A ring under a robot's turning column carries the cams that tell the safety circuit where the arm points. It also carries the mark for the base axis's zero. 200 a year.

Heights run down from the column's iron table, angles from the arm's direction.
- Table spigot: 571.8 mm across, 3 mm high
- Six M8 screws from above at 303 mm radius: ±60, ±100 and ±140°
- An 8 mm dowel, projecting 10 mm, at 303 mm radius and 210°
- Switch plungers 37 and 55 mm down, pressed by 10 mm thick cams standing on a 362 mm radius; each cam spans 80°, from 45° and from 135°, with M3 screws 8, 40 and 72° along
- A gauge pin rises against the ring 74 mm down, at 360 mm radius and 189°
- The switch body begins at 386 mm radius

Plunger forces are small. Expect spatter, and temperature changes.

Position matters here and strength hardly does. A large, light ring suits cast A356: about 11 kg, where iron would be about 30. At 200 a year a sand pattern pays, while cutting a 736 mm ring from plate wastes the middle.

The section is an angle. A 14 mm flange takes the M8 threads, and an 18 mm wall hangs down 74 mm to meet the gauge pin, where a small conical notch marks zero.

A 572 mm bore centres the ring on the spigot. The dowel sits in a radial slot, so it fixes the angle while aluminium and iron expand differently.

The cams lie in slots, 10.4 mm wide and 6 mm deep, which hold them level. The M3 screws keep them in, and they alone keep a cam from sliding round the ring and shifting the angle at which the safety circuit switches. The slots run all round, and the cutter enters them at drilled holes. There is a third slot 19 mm down. Rims are chamfered and slot lips rounded, since hands reach here.

The part in build123d (millimetres):

```python
"""Cam ring."""

import math
from typing import NamedTuple
from build123d import *

A1_ZERO = 300  # A1 reads zero with the arm opposite the junction box
MASTERING = {"track": 300, "A1": A1_ZERO, "A2": -90, "A3": 90, "A4": 0, "A5": 0, "A6": 0}  # where each gauge pin finds its notch
X, Y, Z = Vector(1, 0, 0), Vector(0, 1, 0), Vector(0, 0, 1)
WORLD = Location()
LEAD = 0.8  # lead-in chamfer of seats
EDGE_BREAK, EDGE_ROUND = 0.3, 0.2  # of cut edges that a hand meets: chamfered, or rounded with a scraper
DOWEL_TRAVEL = 1  # of a dowel along its slot
DRILL_POINT = 118
PITCH = {3: 0.5, 4: 0.7, 5: 0.8, 6: 1, 8: 1.25, 10: 1.5, 12: 1.75, 16: 2, 20: 2.5}
CLEAR = {3: 3.4, 4: 4.5, 5: 5.5, 6: 6.6, 8: 9, 10: 11, 12: 13.5, 16: 17.5, 20: 22}
COUNTERBORE = {4: 8, 5: 10, 6: 11, 8: 15, 10: 18, 12: 20, 16: 26, 20: 33}


class Holes(NamedTuple):
    """Like holes, from their mouths against out. seat: a counterbore (d, height) above the mouth; sink: a countersink's diameter."""
    points: list
    out: Vector
    d: float
    depth: float
    kind: str = "drilled"
    blind: bool = False
    seat: tuple = ()
    sink: float = 0
    pitch: float = 0


class DowelSlot(NamedTuple):
    """From its mouth against the z of place. Its x is in line with the pilot or the other dowel: their distance is free, and the flanks clock the piece"""
    place: Location
    width: float
    depth: float


def frame(at, out, x=None):
    """A place with its z along out, and its x along the product's x where that can be."""
    out = Vector(out)
    x = x or (X if abs(out.X) < 1e-6 else -Z if abs(out.Z) < 1e-6 else Y)
    return Location(Plane(at, x, out))


def point(place, *p):
    return (place * Pos(*p)).position


def heading(place, way):
    return point(place, *way) - place.position


def tapped(points, out, m, depth, blind=True, seat=(), pitch=0):
    return Holes(points, out, m, depth, "tapped", blind, seat, pitch=pitch or PITCH[m])


def clearance(points, out, m, grip, sunk=0):
    """Holes for screws whose heads bear at the points."""
    return Holes(points, out, CLEAR[m], grip, seat=(COUNTERBORE[m], sunk) if sunk else ())


def hole_shape(h):
    """One of the holes, with its mouth on z = 0."""
    r = h.d / 2
    seat = [(0, h.seat[1]), (h.seat[0] / 2, h.seat[1]), (h.seat[0] / 2, 0)] if h.seat else [(0, 0)]
    edge = [(h.sink / 2, 0), (r, r - h.sink / 2)] if h.sink else [(r, 0)]
    less, deeper = {"tapped": (h.pitch / 2, 2 * h.pitch), "reamed": (0.1, 1)}.get(h.kind, (0, 0)) if h.blind else (0, 0)
    pilot = [(r - less, -h.depth), (r - less, -h.depth - deeper)] if deeper else []
    tip = r / math.tan(math.radians(DRILL_POINT / 2)) if h.kind == "drilled to a point" else 0
    return turned([*seat, *edge, (r, -h.depth), *pilot, (0, -h.depth - deeper - tip)])


def drill(*patterns):
    if patterns:
        add([shape.moved(frame(p, h.out)) for h, shape in zip(patterns, map(hole_shape, patterns)) for p in h.points], mode=Mode.SUBTRACT)


def slot(s):
    add(key(s.place * Pos(0, 0, -s.depth), s.width + DOWEL_TRAVEL, s.width, s.depth), mode=Mode.SUBTRACT)


def broken(profile):
    """The corners (r, z) of a turned profile; a third number chamfers that corner."""
    corners = []
    for k, (r, z, *cut) in enumerate(profile):
        for other in (profile[k - 1], profile[(k + 1) % len(profile)]) if cut else ():
            share = cut[0] / math.dist((r, z), other[:2])
            corners.append((r + (other[0] - r) * share, z + (other[1] - z) * share))
        if not cut:
            corners.append((r, z))
    return corners


def turned(profile, place=WORLD):
    with BuildPart() as part:
        with BuildSketch(Plane.XZ):
            with BuildLine():
                Polyline(*broken(profile), close=True)
            make_face()
        revolve(axis=Axis.Z)
    return part.part.moved(place)


def ring(bore, d, z0, z1, place=WORLD):
    return turned([(bore / 2, z0), (d / 2, z0), (d / 2, z1), (bore / 2, z1)], place)


GAUGE_REACH = 18
GAUGE_FOOT = 32


def notch(gauge_at, piece_at, reach=GAUGE_REACH):
    """The conical notch that a gauge finds in a piece, when that stands at piece_at."""
    at = piece_at.inverse() * gauge_at
    return Holes([point(at, 0, 0, -reach)], heading(at, Z), 1.5, 3, blind=True, sink=5)


CARRIER_PIN = (8, 20)


def key(place, length, width, height):
    with BuildPart() as part:
        with BuildSketch(Plane(place)):
            SlotOverall(length, width)
        extrude(amount=height)
    return part.part


BASE_DECK = 40
JUNCTION_TUBE = (250, 150, 8)
JUNCTION_SKIM = 1.5  # floor and roof carry A1's gauge: they are milled parallel after welding, and dowelled
JUNCTION_HEIGHT = JUNCTION_TUBE[0] - 2 * JUNCTION_SKIM
SWITCH_AT = Rot(0, 0, 129) * Pos(412, 0, BASE_DECK + JUNCTION_HEIGHT)
SWITCH_POST = (40, 50, 123)
A1_GAUGE = frame((-SWITCH_POST[0] / 2 - GAUGE_FOOT, 0, SWITCH_POST[2] - 20), -Z, -X)  # on the switch post, under the cam ring
TABLE_UNDER = 482
TABLE_TOP = 497
RING_SCREWS = clearance([point(Rot(0, 0, side * a), 303, 0, TABLE_TOP) for side in (1, -1) for a in (60, 100, 140)], Z, 8, TABLE_TOP - TABLE_UNDER, 8)
RING_BORE = 572
RING_PIN = Holes([point(Rot(0, 0, 210), 303, 0, TABLE_UNDER)], -Z, CARRIER_PIN[0], CARRIER_PIN[1] / 2, "reamed to the floor", True)
RING_D, RING_HEIGHT, RING_WALL, RING_FLANGE = 736, 74, 18, 14
SLOT_WIDTH, SLOT_DEPTH, SLOT_LEVELS = 10.4, 6, (-19, -37, -55)
CAM_SHEET = 10
CAM_SCREW_ANGLES = (8, 40, 72)
CAM_PLACES = [Rot(0, 0, a) * Pos(0, 0, SLOT_LEVELS[k] - CAM_SHEET / 2) for a, k in ((45, 1), (135, 2))]
RING_HOLES = [tapped([Vector(p.X, p.Y, 0) for p in RING_SCREWS.points], Z, 8, RING_FLANGE, False), notch(SWITCH_AT * A1_GAUGE, Rot(0, 0, MASTERING["A1"]) * Pos(0, 0, TABLE_UNDER)),
              *[tapped([point(c * Rot(0, 0, a), RING_D / 2 - SLOT_DEPTH, 0, CAM_SHEET / 2)], heading(c * Rot(0, 0, a), X), 3, 15, False) for c in CAM_PLACES for a in CAM_SCREW_ANGLES]]
RING_PIN_AT = RING_PIN.points[0] - Z * TABLE_UNDER
RING_PIN_SLOT = DowelSlot(frame(RING_PIN_AT, Z, RING_PIN_AT), RING_PIN.d, RING_PIN.depth + 1)
RING_NOTCHES = [Holes([point(Rot(0, 0, a), RING_D / 2, 0, z) for z in SLOT_LEVELS], heading(Rot(0, 0, a), X), 14, SLOT_DEPTH + 1, "drilled to a point", True) for a in (21, 25)]  # entry holes of the slots
RING_INSIDE = [(RING_D / 2 - RING_WALL + 2, -RING_HEIGHT), (RING_D / 2 - RING_WALL, -RING_FLANGE, 5)]

with BuildPart() as cam_ring:
    add(turned([(*RING_INSIDE[0], EDGE_BREAK), RING_INSIDE[1], (RING_BORE / 2, -RING_FLANGE), (RING_BORE / 2, 0, LEAD), (RING_D / 2, 0, EDGE_BREAK), (RING_D / 2, -RING_HEIGHT, EDGE_BREAK)]))
    for z in SLOT_LEVELS:
        add(ring(RING_D - 2 * SLOT_DEPTH, RING_D + 2, z - SLOT_WIDTH / 2, z + SLOT_WIDTH / 2), mode=Mode.SUBTRACT)
    fillet(cam_ring.edges().filter_by(GeomType.CIRCLE).group_by(SortBy.RADIUS)[-1].sort_by(Axis.Z)[1:-1], EDGE_ROUND)
    drill(*RING_HOLES, *RING_NOTCHES)
    slot(RING_PIN_SLOT)

result = cam_ring.part
```
